Where two lengths of a ceiling rail 120 mm wide butt together, the 6 bar water main inside them pushes the lengths apart with 1.23 kN, along a line 42 mm below the rail's top face. This part joins them on that face, where each length has M8 threads 12 mm deep, 22 and 60 mm from its end and 28 mm to either side of the middle; a robot's wheels may also put 380 N on the free length, 190 mm past the joint. It hangs in damp air, and 60 are needed a year.

The threads are all on one flat face, so the joint is a flat plate, laser-cut from S235 and zinc-plated. It is 160 mm long, which leaves 20 mm beyond the outer holes, and as wide as the rail.

Pulling it apart is no problem: 1,230 N on 102 x 8 mm beside the holes is 1.5 MPa. Bending sets the thickness. The water pushes 46 mm below the plate's middle, which makes 1,230 x 46 = 57 N·m and tries to open the joint at the bottom. In 8 mm steel that gives 52 MPa at the holes; in 4 mm it would be about 200 MPa, close to yield. The wheels' 72 N·m acts the other way and presses the rail ends together at the bottom.

Eight M8 x 20 bolts fill the 12 mm threads through the 8 mm plate. The holes are 9 mm, so the rails can be brought in line before the bolts are tightened.

CAD program (build123d, mm):

```python
"""Splice plate."""

from build123d import *

CLEAR = {3: 3.4, 4: 4.5, 5: 5.5, 6: 6.6, 8: 9, 10: 11}
RAIL_W = 120
BOLT_Y = 28  # every bolt in the rail's head ends in a closed void, out of the wheels' way
END_BOLTS = [(x, y) for x in (-60, -22) for y in (-BOLT_Y, BOLT_Y)]  # from an end that looks along +x
SPLICE = (160, RAIL_W)  # the plate that takes the main's 1230 N of end thrust
HANGER_T = 8


def face_at(origin, way):
    """A plane whose normal is way: screws' heads and holes' mouths look that way."""
    return Plane(origin, x_dir=(0, 1, 0) if abs(way[0]) > 0.9 else (1, 0, 0) if way[0] == 0 else Vector(way).cross(Vector(0, 1, 0)), z_dir=way)


def holes(points, d, depth, way=(0, 0, 1)):
    """Plain holes from the points, against way."""
    with Locations(*[face_at(p, way) for p in points]):
        Cylinder(d / 2, depth, align=(Align.CENTER, Align.CENTER, Align.MAX), mode=Mode.SUBTRACT)


def on_z(points, z):
    return [(x, y, z) for x, y in points]


def shifted(points, dx, dy=0):
    return [(x + dx, y + dy) for x, y in points]


def windows(places, radius=8):
    with BuildSketch() as sketch:
        for x, y, length, width in places:
            with Locations((x, y)):
                RectangleRounded(length, width, radius)
    return sketch.sketch


def end_bolts(start, stop):
    return shifted(END_BOLTS, stop) + [(start - x, y) for x, y in END_BOLTS]


size = SPLICE
bolts = end_bolts(0, 0)
d = CLEAR[8]

with BuildPart() as plate:
    extrude(windows([(0, 0, *size)], 6), amount=HANGER_T)
    holes(on_z(bolts, HANGER_T), d, HANGER_T)

result = plate.part
```
